- Each side wall of a cabinet, 1.5 mm sheet, has a service opening 610 wide. Its upper and lower edges must stay straight under the cover's foam seal.
- Foam push: about 0.18 N per mm of edge, square to the wall.
- Datum: the opening's edge on the wall's inner face.
- Cover screws sit 26 mm outside the edge, 331 apart; their nuts stand behind the wall and are 11 across. In the middle of the upper edge a stud takes the screw's place; its flange nut, also behind the wall, is 14.2 across.
- Frame uprights pass 19.5 mm inside the wall.
- Outdoor air, no paint; welded to stainless sheet.
- Four per cabinet, 800 a year.

A bare edge of 1.5 mm sheet has almost no stiffness across its face: a strip 40 mm wide has a second moment of 11 mm⁴. A folded angle of the same 304 sheet, with 15 mm legs, has about 890 mm⁴. Over the 331 mm between screws it bows only about 0.16 mm under the foam.

One leg lies on the wall and the other stands inwards, flush with the opening. The flat leg ends 5.5 mm short of the screws' nuts and 3.9 mm short of the stud's flange nut. The standing leg clears the uprights by 4.5 mm.

The length is 640 mm, 15 mm past the opening at each end, so the stiffness does not stop at the corner. With no holes and one bend, the same piece fits all four places.

The model, in build123d:

```python
"""Wall stiffener. Angle along the upper and lower edge of a side opening; its heel is the y axis."""

import math
from build123d import *

WALL_T = 1.5
HATCH_W = 610
LEDGE = 15  # the angles along the side openings
Z = Vector(0, 0, 1)


def folded(points, t, mid_radius=None):
    """The section of a sheet t thick along a mid-line; bends have an inside radius of t."""
    corners, radius = [Vector(p) for p in points], mid_radius or 1.5 * t
    ways = [(b - a).normalized() for a, b in zip(corners, corners[1:])]
    with BuildSketch() as section:
        with BuildLine():
            for off in (t / 2, -t / 2):
                last = corners[0] + Z.cross(ways[0]) * off
                for corner, a, b in zip(corners[1:], ways, ways[1:]):
                    setback = radius * math.tan(math.radians(a.get_angle(b)) / 2)
                    start, end = corner - a * setback + Z.cross(a) * off, corner + b * setback + Z.cross(b) * off
                    Line(last, start)
                    TangentArc(start, end, tangent=a)
                    last = end
                Line(last, corners[-1] + Z.cross(ways[-1]) * off)
            for k in (0, -1):
                Line(corners[k] + Z.cross(ways[k]) * t / 2, corners[k] - Z.cross(ways[k]) * t / 2)
        make_face()
    face = section.face()
    return face if face.normal_at().Z > 0 else -face


m = WALL_T / 2
with BuildPart() as angle:
    extrude(Plane.XZ * folded([(LEDGE, m), (m, m), (m, LEDGE)], WALL_T), amount=HATCH_W / 2 + LEDGE, both=True)

result = angle.part
```
